**Background:** The jet stack of an oil diffusion pump stands on the boiler's floor. This part carries it, keeps the vapour in, lets oil return from outside, and aims the stack.

**Requirements** (heights from the floor; angles from the ejector, anticlockwise from above)
- The aluminium stage above rests at 75 mm. Its spigot, 142.45 mm across, reaches down 8 mm and has M3 holes at 71 mm, at 0, 120 and 230°.
- The steel floor has a register 146.65 mm across and 2 mm high.
- A fixed pipe, 9.5 mm across, enters radially at 37°, its axis 2 mm up, and ends at radius 70 mm. The stack may seat in one position only.
- Oil outside stays an estimated 8 mm deep or more in running. It must seal the return path.
- 90 N from above plus 38 N of weight, at about 230 °C.
- It passes a 151 mm opening.
- No zinc or paint, as it works in vacuum.
- 300 a year.

Stock tube, 146.05 mm across with a 1.5 mm wall, fits both registers, so it only needs sawing to 75 mm, milling and drilling. The load barely matters: at the notch and the oil holes, 128 N over (π × 144.5 − 58) × 1.5 = 594 mm² is 0.2 MPa. Mild steel is therefore enough, with nickel plating against rust in place of zinc.

Twelve 4 mm holes let the oil return. They are centred 3 mm above the floor, so their tops lie at 5 mm, under the 8 mm of oil, and no vapour blows out.

A notch 10 mm wide with a round top drops over the fixed pipe with about 0.24 mm to spare each side. In any other position the edge lands on the pipe and the stack stands visibly high. The notch ends 7 mm up, also under the oil.

The notch aims the ejector only if the skirt sits right on the stage. The three 3.4 mm screw holes follow the uneven 0, 120 and 230°, so it goes on one way.

The part in build123d (millimetres):

```python
"""Skirt. z = 0 is its top edge, 75 mm above the floor; +X points at the fixed pipe, so the ejector lies at -37 degrees."""

from build123d import *

TUBE_WALL = 1.5
FLOOR = -519
THIRD_Z = -372
SKIRT_D = 146.05
SKIRT_SEAT = 72
SPIGOT = 8
OIL_PORTS, OIL_PORT, OIL_PORT_UP = 12, 4, 3  # they stay under the oil
SKIRT_SCREWS = (0, 120, 230)  # uneven, so that the skirt goes on one way only
KEY_W = 10
SKIRT_L = THIRD_Z - SKIRT_SEAT - FLOOR
SPOUT_AT = -11
FILLER_AT = 26
BRANCH_Z = FLOOR + 2
DOWN = (Align.CENTER, Align.CENTER, Align.MAX)


def tube(d, length, wall=TUBE_WALL):
    with BuildPart() as part:
        Cylinder(d / 2, length, align=DOWN)
        Hole(d / 2 - wall)
    return part.part


def radial(d, z, angles, y=0, start=0):
    """Drills that run outward from the axis."""
    return [Rot(0, 0, a) * Pos(start, y, z) * Rot(0, 90, 0) * Solid.make_cylinder(d / 2, 200) for a in angles]


def evenly(count):
    return [360 * k / count for k in range(count)]


SKIRT_HOLES = [(3.4, -SPIGOT / 2, [a + SPOUT_AT - FILLER_AT for a in SKIRT_SCREWS]), (OIL_PORT, OIL_PORT_UP - SKIRT_L, [a + 180 / OIL_PORTS for a in evenly(OIL_PORTS)])]
KEY_Z = BRANCH_Z - FLOOR - SKIRT_L

with BuildPart() as part:
    add(tube(SKIRT_D, SKIRT_L))
    for d, z, angles in SKIRT_HOLES:
        add(radial(d, z, angles, start=SKIRT_D / 2 - 5), mode=Mode.SUBTRACT)
    with BuildSketch(Plane.YZ), Locations((0, KEY_Z - KEY_W / 2)):
        SlotCenterToCenter(KEY_W, KEY_W, rotation=90)
    extrude(amount=SKIRT_D, mode=Mode.SUBTRACT)

result = part.part
```
